Each of a drone's four legs meets the level floor plate of the body in one of these. The tank and batteries hang from the legs, so in flight this joint is pulled.

Datum: the point where the leg's axis meets the plate's underside.

- **Leg:** tube 18 mm outside, leaning 19° from vertical, foot outward. Its end lies 18.2 mm down the axis. A 3.4 mm cross hole, in the plane of the lean, lies 36 mm down.
- **Plate:** three 4.5 mm holes on a 13 mm circle round the datum, the first pointing outward. Vertical M4 screws come from above.

The worst pull is 100 N, and hard landings also push and bend the leg. It sits outdoors in spray. Quantity: 800 a year.

The angle is the only awkward thing here, so I put it in a single face. The body is a plain round, 25 mm across, turned from 6061 bar. Its top is then milled at 19° on an angle plate and tapped in the same setting, so face and threads agree.

The bore is 18.2 mm and starts 18 mm down the axis. The socket ends at 46 mm, so the leg is held over nearly 28 mm, inside a 3.4 mm wall. A cross bolt 36 mm down takes the pull.

The solid head above the bore is there for the threads. They run vertically, 9 mm deep with the drill going 2 mm further, and still leave about 5 mm over the bore. Shared by three M4 screws, 100 N is only 33 N each. Screws and length are there more for the bending of hard landings, which has to be tested. Anodising keeps the spray off.

CAD program (build123d, mm):

```python
"""Leg socket."""

import math
from build123d import *

LEAD_IN = 0.5
TUBE_D = 18
TUBE_PLAY = 0.2
LEAN = 19
SIN, COS = math.sin(math.radians(LEAN)), math.cos(math.radians(LEAN))
LEG_SOCKET_D, LEG_SOCKET_L, LEG_SOCKET_HEAD, LEG_BOLT, LEG_CIRCLE, LEG_TAP = 25, 46, 18, 36, 13, 9
CLEAR = {3: 3.4, 4: 4.5, 5: 5.5}
PITCH = {3: 0.5, 4: 0.7, 5: 0.8, 6: 1}
EAST = (1, 0, 0)
FOOT = (Align.CENTER, Align.CENTER, Align.MIN)
CUT = Mode.SUBTRACT


def polar(r, angle):
    return r * math.cos(math.radians(angle)), r * math.sin(math.radians(angle))


def rod(d, start, way, length, mode=Mode.ADD):
    with Locations(Plane(start, z_dir=way)):
        Cylinder(d / 2, length, align=FOOT, mode=mode)


def hole(d, start, way, depth):
    rod(d, start, way, depth, CUT)


def tapped(d, start, way, depth):
    """A blind thread, drilled three pitches deeper."""
    hole(d, start, way, depth)
    hole(d - PITCH[d], start, way, depth + 3 * PITCH[d])


def half_section(*corners):
    """The half section of a round piece, as (radius, z)."""
    with BuildSketch(Plane.XZ) as section:
        Polygon(*corners, align=None)
    return section.sketch


def leg_screws():
    return [(*polar(LEG_CIRCLE / 2, a), 0) for a in (0, 120, 240)]


LEG_TOP = Rot(0, LEAN, 0)          # the level top face, in a socket's frame

bore, low = (TUBE_D + TUBE_PLAY) / 2, -LEG_SOCKET_L
with BuildPart() as socket:
    revolve(half_section((0, 6), (LEG_SOCKET_D / 2, 6), (LEG_SOCKET_D / 2, low + 1), (LEG_SOCKET_D / 2 - 1, low), (bore + LEAD_IN, low), (bore, low + LEAD_IN),
                         (bore, -LEG_SOCKET_HEAD), (0, -LEG_SOCKET_HEAD)), Axis.Z)
    split(bisect_by=Plane(LEG_TOP), keep=Keep.BOTTOM)
    for at in leg_screws():
        tapped(4, (LEG_TOP * Pos(at)).position, (-SIN, 0, -COS), LEG_TAP)
    hole(CLEAR[3], (-LEG_SOCKET_D / 2, 0, -LEG_BOLT), EAST, LEG_SOCKET_D)

result = socket.part
```
